Lower shell of a hand-held control for a test rig. It is held in the hand or lies on a table, and it may be dropped.

Datum: the lower edge of the middle band, at the head end, on the centre line. The band's outline is 215 mm long, 100 mm wide for the first 68 mm, and narrows to 88 mm by 78 mm. Its four end corners have a radius of 7 mm, and the corners where it narrows 10 mm. A lip on the band hangs 3 mm into your shell, 3.3 mm inside the outline. At the tail the band has a 20 mm round boss for the cable, centred 5.5 mm above the datum.

The upper shell has four posts that end 5.5 mm above the datum, with holes for 2.9 x 13 mm tapping screws: 12 mm from the head at ±38 mm, and 203 mm at ±32 mm. A circuit board, 40 x 50 mm and 1.6 mm thick, is centred at 165 mm, with its underside 3 mm below the datum and holes 4 mm from its edges; it takes 2.9 x 9.5 mm screws. Twenty a year, with no mould.

Without a mould, the shell is sintered from PA12 powder, which is tough enough to be dropped and lets posts and walls come out in one piece. It is then painted.

The shell is 14 mm deep with 3 mm walls and floor, so the band's lip slips in with 0.3 mm of play. The floor is flat to lie on a table, and its outer edge has a 1.5 mm chamfer.

Four posts, 9.5 mm thick, rise 5.5 mm past the rim to meet those of the upper shell, so the screws clamp post on post and not the thin band. The screws enter from below through 6.4 mm counterbores 15.5 mm deep. Only 4 mm of post is left under the heads, and 9 mm of each screw bites in the upper shell.

The board stands on four 7 mm posts with 2.3 mm holes, 9 mm deep for the 7.9 mm of screw that enters. A round notch in the tail wall clears the cable boss by 0.3 mm.

The model, in CadQuery:

```python
"""Pendant bottom. x runs from the head to the tail; z = 0 is the shell's underside, 14 mm below the brief's datum."""

import cadquery as cq


def grid(first, second):
    return [(a, b) for a in first for b in second]


SIDES = (-1, 1)

PENDANT_L, PENDANT_HEAD, PENDANT_HEAD_W, PENDANT_GRIP_W, PENDANT_WALL = 215, 68, 100, 88, 3
BAND_FROM = 14
BAND_TO = 25
PENDANT_MID = (BAND_FROM + BAND_TO) / 2
PENDANT_SCREWS = [(x, s * y) for x, y in ((12, 38), (PENDANT_L - 12, 32)) for s in SIDES]
PENDANT_BOARD, PENDANT_BOARD_X, PENDANT_BOARD_Z = (40, 50), 165, 11
PENDANT_BOARD_HOLES = grid((4 - PENDANT_BOARD[0] / 2, PENDANT_BOARD[0] / 2 - 4), (4 - PENDANT_BOARD[1] / 2, PENDANT_BOARD[1] / 2 - 4))


def pendant_block(floor, inset):
    """The pendant's plan, drawn in by `inset`, from `floor` up to the rim."""
    head, grip, radius = PENDANT_HEAD_W / 2 - inset, PENDANT_GRIP_W / 2 - inset, max(7 - inset, 1)
    half = [(inset, head), (PENDANT_HEAD, head), (PENDANT_HEAD + 10, grip), (PENDANT_L - inset, grip)]
    return (
        cq.Workplane("XY", origin=(0, 0, floor))
        .polyline([(x, -y) for x, y in half] + half[::-1])
        .close()
        .extrude(BAND_FROM - floor)
        .edges("|Z").edges("not(<X or >X)").fillet(10)
        .edges("|Z").edges("<X or >X").fillet(radius)
    )


def pendant_shell():
    shell = pendant_block(0, 0).faces("<Z").edges().chamfer(1.5)
    shell = shell.cut(pendant_block(PENDANT_WALL, PENDANT_WALL))
    cable = (
        cq.Workplane("YZ", origin=(PENDANT_L, 0, PENDANT_MID))
        .circle(20.6 / 2)
        .extrude(-(PENDANT_WALL + 1))
    )
    posts = (
        cq.Workplane("XY", origin=(0, 0, 1))
        .pushPoints(PENDANT_SCREWS)
        .circle(9.5 / 2)
        .extrude(PENDANT_MID - 1)
    )
    return shell.cut(cable).union(posts)


PENDANT_SCREW_SEAT = PENDANT_MID - 4

bottom = (
    pendant_shell()
    .faces("<Z")
    .workplane(origin=(0, 0, 0))
    .pushPoints(PENDANT_SCREWS)
    .cboreHole(3.3, 6.4, PENDANT_SCREW_SEAT, PENDANT_MID)
)

board = cq.Workplane("XY", origin=(PENDANT_BOARD_X, 0, PENDANT_BOARD_Z))
pegs = board.pushPoints(PENDANT_BOARD_HOLES).circle(7 / 2).extrude(-(PENDANT_BOARD_Z - 1))
pilots = board.pushPoints(PENDANT_BOARD_HOLES).circle(2.3 / 2).extrude(-(PENDANT_BOARD_Z - 2))

result = bottom.union(pegs).cut(pilots)
```
